- Sealed hull of a pipe crawler; 150 a year. Millimetres: x aft of front axle, y right, z above floor.
- Bearing carriers: Ø34 at x 0/336, z 60, flanges on y ±45, 4 M3 on Ø42.
- Wheels outside: Ø120 at x 0/336, |y| 49–79.
- Chain loops inside: x -22 to 358, |y| 22–30, z 38–82; M8×1 tensioners (33,±26).
- Motor brackets, z 78: M4 (38.75/297.25,±15), Ø4 dowels 7 ahead (left), 7 aft (right).
- Boards, z 86: M3 (57/128/199,±15.5), (220.6,0), (361.9/388.1,±23.6). Earth: M4 (351,0,62).
- Bottom cover: z 36.
- Deck, z 93: lift foot M4 (-32.5,±13), (-8,±37); rails M3 (267/311/355,±36.7); cable saddle M3 (208,-18.3/-7.7); gas valve M8 (246,-47.5), cap M4 (264,-48).
- Lift plug, z 82: Ø10 insert (100,-47.5), M4 (83,-46); wire guard, Ø50 about (100,-22), z 46.5–54.5.
- Hooks, y ±55: M5 (x 138/174, z 58), M3 (124,68), (121.5/156/194,59).
- Tether, x 408: M4 (y ±10.5, z 61/85), M10 gland z 72; pull 1,000 N.
- 1 bar inside, water outside; 8 kg or more wanted for grip.

Grip asks for weight, and the many threads and seats ask for a metal that cuts well. Free-cutting brass gives both: milled from bar, the shell weighs a good 9 kg. Nickel plating protects it from the water outside.

One room, 423 × 64 × 50 mm, is milled from below, so a single cord seals it. It clears the chains by 2 mm at the sides and leaves a 7 mm roof for the boards' blind threads. The 2 mm cord lies in a groove 1.5 mm deep, inside twelve M4 threads. At 1 bar each screw holds about 250 N.

The hull is 90 mm wide at the axles, where the carriers' flanges seat. Between the wheels it widens to 110 mm, which brings the hooks' faces out to y ±55 and leaves 23 mm of wall for their threads. Shallow round pockets join the plug's and the valve's bores to the room, below the deck. Bosses bring the motor brackets' seats down to z 78 and the earth screw's to z 62.

CAD program (build123d, mm):

```python
"""Body."""

import math
from functools import cache
from build123d import *

CUT = Mode.SUBTRACT
AFT = (1, 0, 0)
FORE = (-1, 0, 0)
RIGHT = (0, 1, 0)
UP = (0, 0, 1)
DOWN = (0, 0, -1)
SIDES = (-1, 1)  # left, right
PITCH = {2: 0.4, 2.5: 0.45, 3: 0.5, 4: 0.7, 5: 0.8, 6: 1, 8: 1.25, 10: 1.5}  # ISO 261, coarse
CORD_GROOVE = {1: (1.6, 0.75), 1.5: (2.1, 1.15), 2: (2.7, 1.5)}  # O-ring cord: groove width and depth
WHEELBASE = 336
TYRE_D = 120
AXLE_Z = TYRE_D / 2
BODY_X, BODY_HALF, BODY_Z = (-40, 408), 45, (36, 93)
BELLY_X, BELLY_HALF = (78, 273), 55
ROOM_X, ROOM_HALF, ROOM_R, ROOF, ROOF_THREAD = (-27, 396), 32, 9.5, 86, 4.4
LID_SEAL = (ROOM_X[0] - 2.6, ROOM_X[1] + 2.6, ROOM_HALF + 2.6, ROOM_R + 2.6)  # from, to, half width, corner
LID_SCREWS = [(x, s * 39.7) for x in (-33, 35, 126, 217, 308, 400) for s in SIDES]
NOTCH_Z, NOTCH_Y = 82, -40  # seat of the lift's plug
PLUG_X = (68, 112)
PLUG_AT = (100, -47.5)
PLUG_SCREW = (83, -46)
VALVE_AT, VALVE_SCREW = (246, -47.5), (264, -48)
WAY_D, WAY_Y, WAY_Z = 50, -22, (46.5, 54.5)  # crescents that join the plug's and the valve's bores to the room
SADDLE_AT = (208, -13)
SADDLE_SCREWS = [(0, s * 5.3) for s in SIDES]
EARTH_AT = (351, 0, 62)
INSERT_D = 10
INSERT_FLAT = 4
INSERT_L = 8
INSERT_WAY = 7.8
CLAW_BOLTS = [(138, 58), (174, 58)]
CLAW_SCREWS = [(124, 68), (121.5, 59), (156, 59), (194, 59)]
CARRIER_D = 34
CARRIER_PCD = 42
CHAIN_Y = 26
BRACKET_X, BRACKET_TOP, BRACKET_Y = (26.5, 51), 78, 15
BRACKET_DOWELS = [(s * 7, s * BRACKET_Y) for s in SIDES]
SHOE_X = 33
JACK_D = 8
MAIN_BOARD, MAIN_X = (152, 40, [(x, s * 15.5) for x in (-71, 0, 71) for s in SIDES]), 128
CONVERTER_X = 375
CONVERTER_SCREWS = [(a * 13.1, b * 23.6) for a in SIDES for b in SIDES]
RESISTOR_SCREW = (92.6, 0)
PIVOT_X = (-30, 352)
PIVOT_Z = (101, 129)
LINK_L = math.hypot(PIVOT_X[1] - PIVOT_X[0], PIVOT_Z[1] - PIVOT_Z[0])
RISE = 210
STROKE = round(PIVOT_X[1] - PIVOT_X[0] - math.sqrt(LINK_L**2 - (PIVOT_Z[1] - PIVOT_Z[0] + RISE) ** 2), 1)
FOOT_SCREWS = [(x, s * y) for x, y in ((-32.5, 13), (-8, 37)) for s in SIDES]
RAIL_SCREWS = [(x, 36.7) for x in (-44, 0, 44)]
TAIL_Z = 72
TAIL_SCREWS = [(a * 10.5, TAIL_Z + b) for a in SIDES for b in (-11, 13)]


def plane(axis, at):
    """The sketch plane across an axis: x has (y, z), y has (x, z), z has (x, y)."""
    return {"x": Plane.YZ.offset(at), "y": Plane.XZ.offset(-at), "z": Plane.XY.offset(at)}[axis]


def outline(points):
    """A face from corners (a, b) or (a, b, radius)."""
    with BuildSketch() as sketch:
        add(Face(Wire.make_polygon([p[:2] for p in points])))
        for p in points:
            if len(p) > 2 and p[2]:
                fillet(sketch.vertices().sort_by_distance((*p[:2], 0))[0], p[2])
    return sketch.face()


def both(points):
    """A half outline and its mirror image across the first axis."""
    return points + [(p[0], -p[1], *p[2:]) for p in reversed(points)]


def pad(shape, axis, a, b, mode=Mode.ADD):
    """Extrudes a face or a list of corners from a to b along an axis."""
    face = outline(shape) if isinstance(shape, list) else shape
    extrude(plane(axis, min(a, b)) * face, abs(b - a), dir={"x": AFT, "y": RIGHT, "z": UP}[axis], mode=mode)


def oblong(a0, a1, b0, b1, r=0):
    return [(a0, b0, r), (a1, b0, r), (a1, b1, r), (a0, b1, r)]


def slot(a, b, width):
    with BuildSketch() as sketch:
        SlotCenterPoint((Vector(a) + Vector(b)) / 2, b, width)
    return sketch.face()


def flatted(d, to_flat, flats=1, r=0):
    """A circle with a flat toward +x, or one on each side."""
    with BuildSketch() as sketch:
        Circle(d / 2)
        with PolarLocations(to_flat + d / 2, flats):
            Rectangle(d, d, mode=CUT)
        if r:
            fillet(sketch.vertices().filter_by(lambda v: abs(v.Y) > 0.1), r)
    return sketch.face()


def rod(d, start, way, length, mode=Mode.ADD):
    add(Solid.make_cylinder(d / 2, length, Plane(start, z_dir=way)), mode=mode)


def drill(points, way, d, depth, bore=None, sink=0):
    """Holes from their mouths along a way, with a counterbore (diameter, depth) or a 90 degree countersink."""
    tools = []
    for point in points:
        mouth = Plane(point, z_dir=way)
        tool = Solid.make_cylinder(d / 2, depth, mouth)
        if bore:
            tool += Solid.make_cylinder(bore[0] / 2, bore[1], mouth)
        if sink:
            tool += Solid.make_cone(sink / 2, d / 2, (sink - d) / 2, mouth)
        tools.append(tool)
    add(tools, mode=CUT)


def tap(points, way, size, depth, through=False):
    """Tapped holes; a blind one has its core drilled two pitches further."""
    if through:
        drill(points, way, size, depth)
    else:
        drill(points, way, size - PITCH[size], depth + 2 * PITCH[size], bore=(size, depth))


def circle_of(pcd, count, start=0):
    return [(pcd / 2 * math.cos(a), pcd / 2 * math.sin(a)) for a in (math.radians(start + 360 * k / count) for k in range(count))]


def on_x(x, points):
    return [(x, y, z) for y, z in points]


def on_y(y, points):
    return [(x, y, z) for x, z in points]


def on_z(z, points):
    return [(x, y, z) for x, y in points]


def seal_line(seal, grow=0):
    start, end, half, r = seal
    return outline(oblong(start - grow, end + grow, -half - grow, half + grow, r + grow))


def seal_groove(seal, cord, axis, face, way):
    width, depth = CORD_GROOVE[cord]
    pad(Face(seal_line(seal, width / 2).outer_wire(), [seal_line(seal, -width / 2).outer_wire()]), axis, face, face + way * depth, CUT)


def insert_seat(mouth, way, flat):
    """A contact insert's pocket: its flat clocks the insert, and its floor sets the depth."""
    extrude(Plane(mouth, x_dir=flat, z_dir=way) * flatted(INSERT_D, INSERT_FLAT, r=2.6), INSERT_L, dir=way, mode=CUT)


@cache
def make_body():
    (front, rear), (bottom, top) = BODY_X, BODY_Z
    with BuildPart() as body:
        pad(both([(front, BODY_HALF, 4), (BELLY_X[0] - 12, BODY_HALF, 9.5), (BELLY_X[0], BELLY_HALF, 3), (BELLY_X[1], BELLY_HALF, 1), (BELLY_X[1], BODY_HALF, 7.5), (rear, BODY_HALF, 4)]), "z", bottom, top)
        pad(oblong(*ROOM_X, -ROOM_HALF, ROOM_HALF, ROOM_R), "z", bottom, ROOF, CUT)
        brackets = (sum(BRACKET_X) / 2, WHEELBASE - sum(BRACKET_X) / 2)
        pads = [(x, s * BRACKET_Y) for x in brackets for s in SIDES]
        for x, y in pads:
            pad(slot(*[(x + a, y) for a, _ in BRACKET_DOWELS], 10), "z", BRACKET_TOP, ROOF)
        rod(8, EARTH_AT, UP, ROOF - EARTH_AT[2])
        tap([EARTH_AT], UP, 4, 8)
        seal_groove(LID_SEAL, 2, "z", bottom, 1)
        for s in SIDES:
            pad([(s * (BELLY_HALF - 5), bottom), (s * BELLY_HALF, bottom), (s * BELLY_HALF, bottom + 10.5)], "x", front, rear, CUT)
            pad(oblong(front - 9, front + 9, s * 22, s * 32.5, 3.5), "z", top - 5, top, CUT)  # drains under the lift's foot
            for x in (0, WHEELBASE):
                drill([(x, s * BODY_HALF, AXLE_Z)], (0, -s, 0), CARRIER_D, BODY_HALF - ROOM_HALF, sink=CARRIER_D + 1.4)
                tap([(x + a, s * BODY_HALF, AXLE_Z + b) for a, b in circle_of(CARRIER_PCD, 4, 45)], (0, -s, 0), 3, 6)
            tap(on_y(s * BELLY_HALF, CLAW_BOLTS), (0, -s, 0), 5, 8.5)
            tap(on_y(s * BELLY_HALF, CLAW_SCREWS), (0, -s, 0), 3, 6.5)
        pad(oblong(40, PLUG_X[1] + 0.2, -70, -BODY_HALF), "z", NOTCH_Z, top, CUT)
        pad(oblong(PLUG_X[0] - 0.2, PLUG_X[1] + 0.2, -70, NOTCH_Y + 0.2, 3.5), "z", NOTCH_Z, top, CUT)
        for x in (PLUG_AT[0], VALVE_AT[0]):
            rod(WAY_D, (x, WAY_Y, WAY_Z[0]), UP, WAY_Z[1] - WAY_Z[0], CUT)
        drill([(*PLUG_AT, NOTCH_Z)], DOWN, INSERT_WAY, NOTCH_Z - WAY_Z[0] - 1)
        insert_seat((*PLUG_AT, NOTCH_Z), DOWN, FORE)
        drill([(*VALVE_AT, top)], DOWN, 8 - PITCH[8], top - WAY_Z[0] + 2, bore=(8, 10))
        tap([(*PLUG_SCREW, NOTCH_Z)], DOWN, 4, 8)
        tap(on_z(top, FOOT_SCREWS + [VALVE_SCREW]), DOWN, 4, 8.5)
        tap([(PIVOT_X[1] - STROKE / 2 + x, s * y, top) for x, y in RAIL_SCREWS for s in SIDES], DOWN, 3, 6)
        tap([(SADDLE_AT[0] + x, SADDLE_AT[1] + y, top) for x, y in SADDLE_SCREWS], DOWN, 3, 4.4)
        tap(on_z(bottom, LID_SCREWS), UP, 4, 7.5)
        tap(on_z(BRACKET_TOP, pads), UP, 4, 9)
        drill([(x + a, y, BRACKET_TOP) for x in brackets for a, y in BRACKET_DOWELS], UP, 4.02, 6)
        inside = [(MAIN_X + x, y) for x, y in MAIN_BOARD[2] + [RESISTOR_SCREW]] + [(CONVERTER_X + x, y) for x, y in CONVERTER_SCREWS]
        tap(on_z(ROOF, inside), UP, 3, ROOF_THREAD)
        tap([(SHOE_X, s * CHAIN_Y, ROOF) for s in SIDES], UP, JACK_D, top - ROOF, through=True)
        tap(on_x(rear, TAIL_SCREWS), FORE, 4, 8.2)
        tap([(rear, 0, TAIL_Z)], FORE, 10, rear - ROOM_X[1], through=True)
    return body.part


result = make_body()
```
